A servo rotor needs a ring at each end of its magnet core, with metal that can be drilled away to balance it. The ring sits on the shaft's 36.06 mm seat and bears flat on the core; 5 mm of seat is free at each end.

The core has eight flats, 65 mm across, with surface magnets standing 4.6 mm high on them. The ring should also stop the magnets from creeping endways, but must not lead their field round the end. The stator's bore is 75.9 mm. The rotor turns at up to 3,000 rpm and reaches 120 °C, and the ring must stay tight. Make 8,000 a year.

Steel would short the magnets' field, so the ring is brass, C360, which also turns and drills easily. It is turned from tube.

The bore is 36 mm to JS6, so the ring presses on 0.06 mm tight. Brass grows more than steel: 36 × 9e-6 × 100 K takes about 0.03 mm of that, and the ring still grips when hot.

The outside is 68 mm. Inside its chamfer, the ring's face overlaps the foot of each magnet by 1 mm at the middle of its flat, which blocks it endways. The rim stays almost 4 mm clear of the stator's bore. The thickness of 5 mm fills the free seat. Between bore and rim lie 16 mm of solid metal for balancing: a 5 mm drilling, 3 mm deep at a radius of 30 mm, corrects 15 g mm. All edges have 0.5 mm chamfers, which lead the ring onto its seat.

CAD program (FreeCAD, mm):

```python
"""Balance ring."""

import FreeCAD as App
import Part
from FreeCAD import Vector

LEAD = 0.5  # lead-in chamfer
CORE_BORE = 36
RING_D = 68
RING_T = 5


def turned(profile):
    points = [Vector(r, 0, z) for r, z in profile]
    face = Part.Face(Part.makePolygon(points + points[:1]))
    return face.revolve(Vector(0, 0, 0), Vector(0, 0, 1), 360)


def sleeve_profile(bore, outside, length, edge=LEAD):
    """A chamfered sleeve from z = 0 down: its bore from the top, then its outside from the bottom."""
    a, b = bore / 2, outside / 2
    return [(a + edge, 0), (a, -edge), (a, edge - length), (a + edge, -length), (b - edge, -length), (b, edge - length), (b, -edge), (b - edge, 0)]


BALANCE_RING = sleeve_profile(CORE_BORE, RING_D, RING_T)

result = turned(BALANCE_RING)
Part.show(result)
```
